The table of a benchtop soldering robot runs fore and aft on four guide blocks. This part joins table, blocks and drive belt. 300 a year.

Datum: the middle of the four blocks, level with their tops; x forward, y right, z up, in mm.
- Blocks: centres at x ±23, y ±46. Each has four M3 threads, 20 along x by 25 along y, 4 deep.
- Belt clamp, top at z 0: two M4 threads at x ±11, y 15.4.
- Home flag, hung beneath: two M3 screws at x ±6, y −12.
- Table, underside at z 25: four M5 screws from above at x 39.5 and 83.5, y ±86; two 4 mm pins at x −43.5, y ±86.
- A fixed cover, 150 wide, runs lengthwise over the middle; its edges hang down to z 12. The deck lies at z −2.
- End buffers at y 0, z 5 stand at x ±65 at the ends of the stroke.
- Load: 100 N on any table corner; the front right one is at x 184.5, y 240.

The table must be held on both sides of a fixed cover, so the saddle is a low plate that passes beneath it, with a raised bearer on each side. It is milled from 6061 plate in two set-ups.

The plate is 10 mm thick, which leaves 2 mm under the cover's edges. Counterbores 3.5 mm deep leave 6.5 mm under the M3 heads, so 10 mm screws enter the blocks by 3.5 of their 4 mm. All heads on top of the plate lie below its surface.

The bearers are 16 mm wide, 25 mm high and start at y 78, 3 mm outside the cover. The table's front screws lie ahead of the blocks, so the bearers reach forward to x 89.5, while the plate between them ends at x 54, short of the buffer.

With 100 N on the front right corner, one bearer takes 190 N at 130 mm from its root. Its section modulus is 1,667 mm³, so the stress is 15 MPa.

The model, in CadQuery:

```python
"""Saddle."""

import cadquery as cq

SIDES = (-1, 1)
PITCH = {3: 0.5, 4: 0.7, 5: 0.8, 6: 1, 8: 1.25}
CLEAR = {3: 3.4, 4: 4.5, 5: 5.5, 6: 6.6}
SINK = {3: 6, 4: 8, 5: 9.5, 6: 11}
DOWEL_L = 12
DOWEL_OUT = 4.5
DOWEL_TIGHT = 3.98
SHEET = 1.5
PLATE = 10
COLUMN_IN = 280
COLUMN_Y = 542
GUIDE = {15: (15, 10, 40, 4.5, 16, 4, 32, 42, 20, 25, 4), 12: (12, 8, 25, 4.5, 13, 3, 27, 35, 15, 20, 3.5), 9: (9, 6.5, 20, 3.5, 10, 2, 20, 29, 10, 15, 3)}
SEAT = 20
CARRIAGE_W = SEAT + GUIDE[15][4]
PROFILE_L = 2 * COLUMN_IN
PROFILE_D = 38
PROFILE_MID = SEAT - PROFILE_D / 2
RAIL_Y = 46
BLOCK_X = 23
CARRIAGE_L = 108
BELT_BACK = 10.4
CLAMP_T = 10
CLAMP_SCREWS = 22
FLAG_SCREWS = 12
FLAG_SCREW_Y = -12
TABLE_D = 416
TABLE_T = 8
TABLE_Z = 180
TABLE_SCREW_Y = 123
TABLE_SCREWS = (172, 44)
TABLE_DOWEL_Y, BEARER_W = 228, 16
STRIP_FRONT = 15
Y_MID, Y_FLANGE_Z = STRIP_FRONT + SHEET + PLATE + PROFILE_L / 2, 111
ARM_L = 64
X_FLANGE_Y = COLUMN_Y + PROFILE_MID
Z_FLANGE_Y = X_FLANGE_Y - CARRIAGE_W - PLATE - ARM_L
BAR_T = 8
BAR_Y = Z_FLANGE_Y - CARRIAGE_W - PLATE
CARRIER_T = 6
CARRIER_SEAT = BAR_T + GUIDE[12][4]
FLOAT_T = 8
FLOAT_SEAT = CARRIER_T + GUIDE[9][4]
IRON_W = 12
TIP_Y = BAR_Y - CARRIER_SEAT - FLOAT_SEAT - FLOAT_T - IRON_W
SADDLE_Y = Y_MID + TABLE_D / 2 - TIP_Y  # at mid-stroke the table's middle lies under the tips


def grid(dx, dy, x=0, y=0):
    """The corners of a rectangle about (x, y); two points if one side is 0."""
    return sorted({(x + i * dx / 2, y + j * dy / 2) for i in SIDES for j in SIDES})


def block_holes(rails):
    return [p for y in rails for side in SIDES for p in grid(*GUIDE[15][8:10], side * BLOCK_X, y)]


def clamp_holes(y=0):
    return grid(CLAMP_SCREWS, 0, 0, y + BELT_BACK + CLAMP_T / 2)


LONG_RAILS = (-RAIL_Y, RAIL_Y)
SADDLE_H = TABLE_Z - TABLE_T - Y_FLANGE_Z - CARRIAGE_W

x, screws = CARRIAGE_L / 2, SADDLE_Y - TABLE_SCREW_Y
inner, outer = ((TABLE_SCREWS[0] + side * BEARER_W) / 2 for side in SIDES)
nose = screws + TABLE_SCREWS[1] / 2 + 6
half = [(x, inner), (nose, inner), (nose, outer), (-x, outer)]

plate = (
    cq.Workplane("XY")
    .polyline(half + [(px, -py) for px, py in half[::-1]])
    .close()
    .extrude(PLATE)
    .edges("|Z")
    .filter(lambda e: abs(e.Center().x - x) < 0.01)
    .fillet(6)
)
bearers = (
    cq.Workplane("XY")
    .pushPoints(grid(0, TABLE_SCREWS[0], (nose - x) / 2))
    .rect(nose + x, BEARER_W)
    .extrude(SADDLE_H)
)
saddle = plate.union(bearers)

# The holes for guide blocks, belt clamp and home flag
plate_top = cq.Workplane("XY", origin=(0, 0, PLATE))
saddle = (
    saddle.copyWorkplane(plate_top)
    .pushPoints(block_holes(LONG_RAILS))
    .cboreHole(CLEAR[3], SINK[3], 3.5)
)
saddle = (
    saddle.copyWorkplane(plate_top)
    .pushPoints(clamp_holes())
    .cboreHole(CLEAR[4], SINK[4], 4.5)
)
saddle = (
    saddle.copyWorkplane(plate_top)
    .pushPoints(grid(FLAG_SCREWS, 0, 0, FLAG_SCREW_Y))
    .hole(3)
)

# Blind threads, with their tap drill two pitches deeper, and reamed holes for pins
bearer_top = cq.Workplane("XY", origin=(0, 0, SADDLE_H))
saddle = (
    saddle.copyWorkplane(bearer_top)
    .pushPoints(grid(*TABLE_SCREWS[::-1], screws))
    .cboreHole(5 - PITCH[5], 5, 11, depth=11 + 2 * PITCH[5])
)
saddle = (
    saddle.copyWorkplane(bearer_top)
    .pushPoints(grid(0, TABLE_SCREWS[0], SADDLE_Y - TABLE_DOWEL_Y))
    .hole(DOWEL_TIGHT, DOWEL_L - DOWEL_OUT + 1)
)

result = saddle
```
